This top cover of an air regulator guides the nut of its setting spring and carries the spring's thrust, up to 1,418 N for years, at -10 to 60 °C. Heights count from its seat, the body's top face: an M50 x 1.5 bore leads down to a loose ring, 40.4 to 48.1 mm across, to be held at -9.2; a 34 mm spring plate, its rim at -7.7, may lift 1.5 mm; a hexagonal nut, 28.6 mm across flats, slides between 32.8 and 49.5 without turning; the screw's 11.9 mm journal passes out above, its 24 mm washer bearing at 53.5. Outside go an M52 x 1.5 panel nut and a knob whose skirt, 40.9 mm inside at 58 and 46.4 mm outside at 12, reaches down to 7.5 within the nut's thread, and whose ten 1.25 mm ribs lock at 58.2, lift 4 mm to turn and may shift the setting 0.1 bar (1.25 bar a turn), while air from a 1.5 mm relief hole must escape; 60,000 yearly.

The spring never stops pushing, so the roof decides the part. It is 4.5 mm thick with a 2 mm radius inside, in glass-filled PA6. An estimated 30 MPa at 12 bar, where the spring pushes 1,255 N, becomes 30 x 1,418 / 1,255 = 34 MPa at full thrust, and still needs a long creep test at that load. Injection moulding forms both threads and the teeth, and feeding through the screw's hole keeps weld lines out of the roof.

The tower is a hexagon inside and out. The 30 mm bore stops the nut turning, the 36 mm outside takes a spanner, and the wall between stays an even 3 mm. Its direct pull is 1,418 N / 340 mm² = 4 MPa.

Thirty teeth make one step 1.25/30 = 0.04 bar. They are pointed, so the knob's ribs find a slot at any angle; straight flanks below take the torque. Twelve ribs reach 6.2 mm below the deck and stop the spring plate after 1.5 mm. Two 1.8 mm vents give 5.1 mm² against the relief hole's 1.8 mm².

The model, in FreeCAD:

```python
"""Bonnet. Origin: the shoulder that seats on the body; it is tightened to 12 N m."""

import FreeCAD as App
import Part
from FreeCAD import Vector
from math import cos, hypot, radians, sin, tan

PANEL_D = 52
BONNET_D = 50
BODY_END = 28
DIAPHRAGM_Z = 16
RING_H, RING_BORE, BONNET_DECK = 12, 47, 3
NOSE_BORE = 41
TOWER_H = 58
TOWER_AF = 36
TOWER_BORE_AF = 30
ROOF_T = 4.5
JOURNAL_BORE = 12.2
LOCK_D, LOCK_BORE, LOCK_TEETH, LOCK_SLOT, FLANK_H, TOOTH_H = 31, 25, 30, 1.5, 2.3, 3.7
POINT_ANGLE = 35
ROOF_R, STOP_RIBS, VENT_D, VENT_R = 2, 12, 1.8, 18.9
MAIN_D = 27.5
WEB_T = 1.2
BEAD_GAP = 1.6
SLIP_T = 1.2
PLATE_D = 34
PLATE_T = 1.5
PLATE_BEND_R = 3
PLATE_FLARE = 35
RELIEF_LIFT = 1.5
NOSE = BODY_END - DIAPHRAGM_Z - BEAD_GAP - SLIP_T
PLATE_Z = DIAPHRAGM_Z + WEB_T
AXIS = Vector(0, 0, 1)


def section(*corners):
    """A closed outline from corners (radius, height); a third number rounds that corner."""
    points = [Vector(corner[0], 0, corner[1]) for corner in corners]
    arcs, ends = [], []
    for i, corner in enumerate(corners):
        point = points[i]
        if len(corner) == 3:
            radius = corner[2]
            back = (points[i - 1] - point).normalize()
            ahead = (points[(i + 1) % len(points)] - point).normalize()
            half = back.getAngle(ahead) / 2
            start = point + back * (radius / tan(half))
            end = point + ahead * (radius / tan(half))
            middle = point + (back + ahead).normalize() * (radius / sin(half) - radius)
            arcs.append(Part.Arc(start, middle, end).toShape())
            ends.append((start, end))
        else:
            arcs.append(None)
            ends.append((point, point))
    edges = []
    for i, arc in enumerate(arcs):
        if arc:
            edges.append(arc)
        edges.append(Part.makeLine(ends[i][1], ends[(i + 1) % len(ends)][0]))
    return Part.Face(Part.Wire(edges))


def hexagon(across_flats, z, corner):
    """A hexagon with rounded corners, one of them on +x."""
    reach = (across_flats / 2 - corner) / cos(radians(30))
    arcs = []
    for angle in range(0, 360, 60):
        center = Vector(reach * cos(radians(angle)), reach * sin(radians(angle)), z)
        arcs.append(Part.makeCircle(corner, center, AXIS, angle - 30, angle + 30))
    edges = []
    for i, arc in enumerate(arcs):
        following = arcs[(i + 1) % 6]
        edges += [arc, Part.makeLine(arc.Vertexes[-1].Point, following.Vertexes[0].Point)]
    return Part.Wire(edges)


def lean(length, degrees=0.6):
    """How far a drafted wall moves over its length."""
    return length * tan(radians(degrees))


def drafted_hexagon(across_flats, corner, height):
    """A hexagonal prism on z = 0 that narrows upwards."""
    inset = lean(height, 0.5)
    return Part.makeLoft([hexagon(across_flats, 0, corner),
                          hexagon(across_flats - 2 * inset, height, corner - inset)], True, True)


def plate_outline(offset, rim=PLATE_D / 2):
    """The spring plate's underside (offset 0) or top (its thickness): flat, bend and flared lip."""
    radius = PLATE_BEND_R + PLATE_T - offset
    corner = MAIN_D / 2 + lean(radius, PLATE_FLARE / 2)
    return [(corner, offset, radius), (rim, offset + lean(rim - corner, PLATE_FLARE))]


def rib_outline(z, inset):
    x1, x2 = TOWER_BORE_AF / 2 + 0.9 + inset, TOWER_BORE_AF / 2 + 0.9 + 5.6 - inset
    y = 1.8 / 2 - inset
    return Part.makePolygon([Vector(x1, -y, z), Vector(x2, -y, z), Vector(x2, y, z),
                             Vector(x1, y, z), Vector(x1, -y, z)])


ring, thread, nose = PANEL_D / 2, BONNET_D / 2, BONNET_D / 2 - 1
stop = PLATE_Z + plate_outline(PLATE_T)[1][1] + RELIEF_LIFT - BODY_END
root, flank = LOCK_SLOT / 2, LOCK_SLOT / 2 + lean(FLANK_H, 1.5)
mouth = flank + lean(TOOTH_H - FLANK_H, POINT_ANGLE)

# the nose turns on the slip ring
bonnet = section((NOSE_BORE / 2, -NOSE, 0.3), (nose, -NOSE), (thread, 1 - NOSE), (thread, 0), (ring, 0), (ring, RING_H - 0.8), (ring - 0.8, RING_H),
                 (RING_BORE / 2, RING_H), (RING_BORE / 2 - 0.2, BONNET_DECK, 1), (0, BONNET_DECK), (0, 0), (NOSE_BORE / 2 - 0.2, 0, 0.5)).revolve(Vector(0, 0, 0), AXIS, 360)

# Spring tower with spanner flats, and the hexagon that guides the nut
bonnet = bonnet.fuse(drafted_hexagon(TOWER_AF, 5, TOWER_H)).removeSplitter()
tower_edges = [e for e in bonnet.Edges
               if min(abs(e.CenterOfMass.z - BONNET_DECK), abs(e.CenterOfMass.z - TOWER_H)) < 1e-3
               and hypot(e.Vertexes[0].X, e.Vertexes[0].Y) < RING_BORE / 2 - 2]
bonnet = bonnet.makeFillet(0.5, tower_edges)
pocket = drafted_hexagon(TOWER_BORE_AF, ROOF_R + 1, TOWER_H - ROOF_T)
roof_edges = [e for e in pocket.Edges if abs(e.CenterOfMass.z - (TOWER_H - ROOF_T)) < 1e-3]
bonnet = bonnet.cut(pocket.makeFillet(ROOF_R, roof_edges))

# ribs that stop the spring plate when it relieves
rib = Part.makeLoft([rib_outline(0, 0), rib_outline(stop, lean(abs(stop)))], True, True)
ribs = [rib.rotated(Vector(0, 0, 0), AXIS, (i + 0.5) * 360 / STOP_RIBS) for i in range(STOP_RIBS)]
bonnet = bonnet.multiFuse(ribs).removeSplitter()

# locking teeth: slots with straight flanks, whose mouths meet in ridges
height = TOOTH_H - 0.1
draft = lean(height, 1.5)
teeth = Part.makeCone(LOCK_D / 2, LOCK_D / 2 - draft, height)
teeth = teeth.cut(Part.makeCone(LOCK_BORE / 2, LOCK_BORE / 2 + draft, height))
slot_points = [Vector(LOCK_BORE / 2 - 1, y, z) for y, z in
               ((root, 0), (flank, FLANK_H), (mouth, TOOTH_H), (-mouth, TOOTH_H), (-flank, FLANK_H), (-root, 0), (root, 0))]
slot = Part.Face(Part.makePolygon(slot_points)).extrude(Vector(LOCK_D / 6, 0, 0))
teeth = teeth.cut([slot.rotated(Vector(0, 0, 0), AXIS, i * 360 / LOCK_TEETH) for i in range(LOCK_TEETH)])
bonnet = bonnet.fuse(teeth.translated(Vector(0, 0, TOWER_H))).removeSplitter()

# bearing of the screw and two vents
bonnet = bonnet.cut([Part.makeCylinder(JOURNAL_BORE / 2, TOWER_H),
                     Part.makeCylinder(VENT_D / 2, TOWER_H, Vector(0, VENT_R, 0)),
                     Part.makeCylinder(VENT_D / 2, TOWER_H, Vector(0, -VENT_R, 0))])

result = bonnet
Part.show(result)
```
